We need the rear cover of a driverless forklift, 150 a year. It closes the back of the body over ballast and drive motor, and comes off rearward for service. Four lugs bonded inside its flanks, at 520 and 975 mm high, are screwed to the frame's cross wall and hold it.

Heights are from the floor; depths run aft from the frame's cross wall. Ballast inside reaches 356 mm deep and 448 mm either side of centre up to 650 high, then 300 deep and 432 out up to 950. It begins 168 from centre, and its rear corners are cut off, from 193 out at the back to 100 further forward at the side, and rounded there to 150. A plate across the middle is 352 deep between 465 and 750 high. The side panels, 2 mm thick, have outer faces 480 mm from centre at 405 high, lean in 3 degrees above that, and lap over the cover's flanks. A band round the body ends 374 high; the cover tucks behind it, over a frame plate whose top is 350 high. The fixed deck ahead is 1,178 high and begins 23 deep. A 22 mm light strip with a lead runs up the centre from 495 to 835. Expect knocks, no steady load.

A large curved shell at 150 a year suits vacuum forming: one tool, 6 mm ABS sheet, then trimming and paint. I allow for a wall of about 3.5 mm after stretching.

The sheet leaves the tool aft, so the flanks narrow by 2.6 degrees toward the rear. At their front edge, over most of the height, they lie 3.5 mm inside the panels' outer faces, which leaves 1.5 mm behind the 2 mm sheet. The front edge is trimmed 26 mm behind the wall, 3 mm from the deck.

The lower edge is at 350.5 mm, tucked 23.5 mm behind the band, so the cover must rise 24 mm before it draws off. Because the panels lean in, that rise takes 1.3 mm of the 1.5 mm beside them. The 0.2 mm left is less than a formed edge scatters, so the flanks are pressed in by hand as the cover lifts. The rear face stays outside the ballast, then curves forward to meet the deck's height. A shallow recess, up to 22 mm deep, shapes its upper part. Below that the centre line gives the light strip a smooth bed, with one 6 mm hole for its lead.

The model, in CadQuery:

```python
"""Hood. z is the height above the floor, y points left and x forward; the cross wall's rear face, from which the depths run, is at x = -790."""

import math
import cadquery as cq

SIDES = (-1, 1)  # right, left
LEFT = (0, 1, 0)
BODY_REAR = -1190
BODY_HALF = 480
WAIST = 405  # height from which the side panels lean in
LEAN = 3  # the sides lean in above the waist
DRIVE_PLATE_Z, DRIVE_PLATE_T = 310, 40
DRIVE_TOP = DRIVE_PLATE_Z + DRIVE_PLATE_T
HOOD_WALL, HOOD_EDGE, HOOD_DRAFT = 3.5, -816, 2.6
HOOD_ROWS = ((320, -1186, 9, 146, 212, 126, 0, 0), (485, -1179, 3.5, 176, 186, 126, 0, 0), (660, -1165, 3.5, 205, 154, 126, 0, 0),
             (790, -1146, 3.5, 220, 134, 126, 0, 0), (850, -1135, 3.5, 228, 126, 132, 12, 2), (930, -1118, 3.5, 244, 114, 146, 22, 21),
             (1020, -1095, 3.5, 268, 100, 176, 22, 21), (1090, -1068, 3.5, 295, 86, 208, 20, 19), (1140, -1026, 3.5, 318, 74, 240, 15, 14),
             (1167, -952, 9, 338, 62, 268, 9, 8), (1178, -820, 26, 345, 50, 288, 2, 2), (1181, -770, 40, 345, 40, 290, 0, 0))
SPINE_HALF, SPINE_SLOPE, SCOOP_SLOPE = 60, 22, 34
STRIP_Z = (495, 835)
DECK_TOP = 1178


def side_y(z):
    """Half width of the body over its side panels."""
    return BODY_HALF - (z - WAIST) * math.tan(math.radians(LEAN))


def block(x, y, z):
    """A box between those limits."""
    return cq.Workplane("XY").box(x[1] - x[0], y[1] - y[0], z[1] - z[0], centered=False).translate((x[0], y[0], z[0]))


def about(size):
    return (-size / 2, size / 2)


def blend(rows, count):
    """Rows at even steps, on curves that pass through the given ones and never overshoot them."""
    steps = [math.dist(a[:2], b[:2]) for a, b in zip(rows, rows[1:])]
    rates = [[(v - u) / h for u, v in zip(a, b)] for a, b, h in zip(rows, rows[1:], steps)]
    slopes = [rates[0], *([2 * p * q / (p + q) if p * q > 0 else 0 for p, q in zip(a, b)] for a, b in zip(rates, rates[1:])), rates[-1]]
    out = []
    for i in range(count):
        s, k = i * sum(steps) / (count - 1), 0
        while k < len(steps) - 1 and s > steps[k]:
            s, k = s - steps[k], k + 1
        t, h = s / steps[k], steps[k]
        out.append([(1 + 2 * t) * (1 - t) ** 2 * a + t * (1 - t) ** 2 * h * p + t * t * (3 - 2 * t) * b + t * t * (t - 1) * h * q
                    for a, b, p, q in zip(rows[k], rows[k + 1], slopes[k], slopes[k + 1])])
    return out


def hood_curves():
    """The left half of each of the hood's sections, as the points of three curves: the spine's edge, the scoop's edge, and the corner with its flank."""
    rows, grid = blend(HOOD_ROWS, 30), []
    for i, (z, x, inset, start, depth, edge, scoop, spine) in enumerate(rows):
        a, b = rows[max(i - 1, 0)], rows[min(i + 1, len(rows) - 1)]
        inward, half = cq.Vector(b[0] - a[0], 0, a[1] - b[1]).normalized(), side_y(z) - inset
        step = lambda y, width, low, high: [cq.Vector(x, y + width * t, z) + inward * (low + (high - low) * t * t * (3 - 2 * t)) for t in (k / 6 for k in range(7))]
        flank = lambda at: cq.Vector(at, half + (at - HOOD_EDGE) * math.tan(math.radians(HOOD_DRAFT)), z)
        corner = cq.Edge.makeBezier([cq.Vector(x, start, z), cq.Vector(x, start + 0.3 * (half - start), z), flank(x + 0.26 * depth), flank(x + depth)])
        grid.append([step(SPINE_HALF, SPINE_SLOPE, spine, scoop), step(edge - SCOOP_SLOPE, SCOOP_SLOPE, scoop, 0),
                     [*(corner.positionAt(k / 12) for k in range(13)), flank(HOOD_EDGE + 160)]])
    return grid


def hood_body(wall):
    """The hood as a solid, or with a wall the room inside it."""
    grid, sections = hood_curves(), []
    for i, row in enumerate(grid):
        curves = []
        for points, below, above in zip(row, grid[max(i - 1, 0)], grid[min(i + 1, len(grid) - 1)]):
            ways = [cq.Vector(LEFT), *(b - a for a, b in zip(points, points[2:])), cq.Vector(LEFT)]
            if points is row[-1]:
                ways[-2:] = [points[-1] - points[-2]] * 2
            curves.append([p + way.cross(b - a).normalized() * wall for p, way, a, b in zip(points, ways, below, above)])
        if i in (0, len(grid) - 1):  # flat ends
            curves = [[cq.Vector(p.x, p.y, curves[0][0].z) for p in points] for points in curves]
        end = curves[-1].pop()
        edges = [cq.Edge.makeLine(cq.Vector(p.x, -p.y, p.z), p) for p in (curves[0][0], end)]
        for s in SIDES:
            runs, tip = [[cq.Vector(p.x, s * p.y, p.z) for p in points] for points in curves], cq.Vector(end.x, s * end.y, end.z)
            for points, after in zip(runs, (runs[1][0], runs[2][0], tip)):
                leaves = (after - points[-1]).normalized() * (points[-1] - points[-2]).Length
                starts = cq.Vector(0, s * abs(points[1].y - points[0].y), 0)
                edges += [cq.Edge.makeSpline(points, tangents=[starts, leaves], parameters=list(range(len(points))), scale=False),
                          cq.Edge.makeLine(points[-1], after)]
        sections.append(cq.Wire.assembleEdges(edges))
    return cq.Solid.makeLoft(sections)


STRIP_LEAD_Z = STRIP_Z[1] - 25


def spine_points(body):
    """Points up the hood's centre line, each with its outward normal."""
    face = min(body.Faces(), key=lambda f: f.Center().x + 10 * abs(f.Center().y))
    surface, (u0, u1, v0, v1) = face._geomAdaptor(), face._uvBounds()
    points = [cq.Vector(surface.Value((u0 + u1) / 2, v0 + (v1 - v0) * k / 400)) for k in range(401)]
    return [(p, cq.Vector(a.z - b.z, 0, b.x - a.x).normalized()) for a, p, b in zip(points, points[1:], points[2:])]


def on_spine(body, z):
    point, normal = min(spine_points(body), key=lambda pn: abs(pn[0].z - z))
    return cq.Plane(origin=(point.x, 0, point.z), xDir=LEFT, normal=normal)


outside = hood_body(0)
lead_hole = cq.Workplane(on_spine(outside, STRIP_LEAD_Z)).workplane(offset=5).circle(6 / 2).extrude(-15)  # for the light strip's lead

result = (
    cq.Workplane(obj=outside)
    .intersect(block((BODY_REAR - 10, HOOD_EDGE), about(2 * BODY_HALF + 20), (DRIVE_TOP + 0.5, DECK_TOP + 20)))
    .cut(cq.Workplane(obj=hood_body(HOOD_WALL)))
    .cut(lead_hole)
)
```
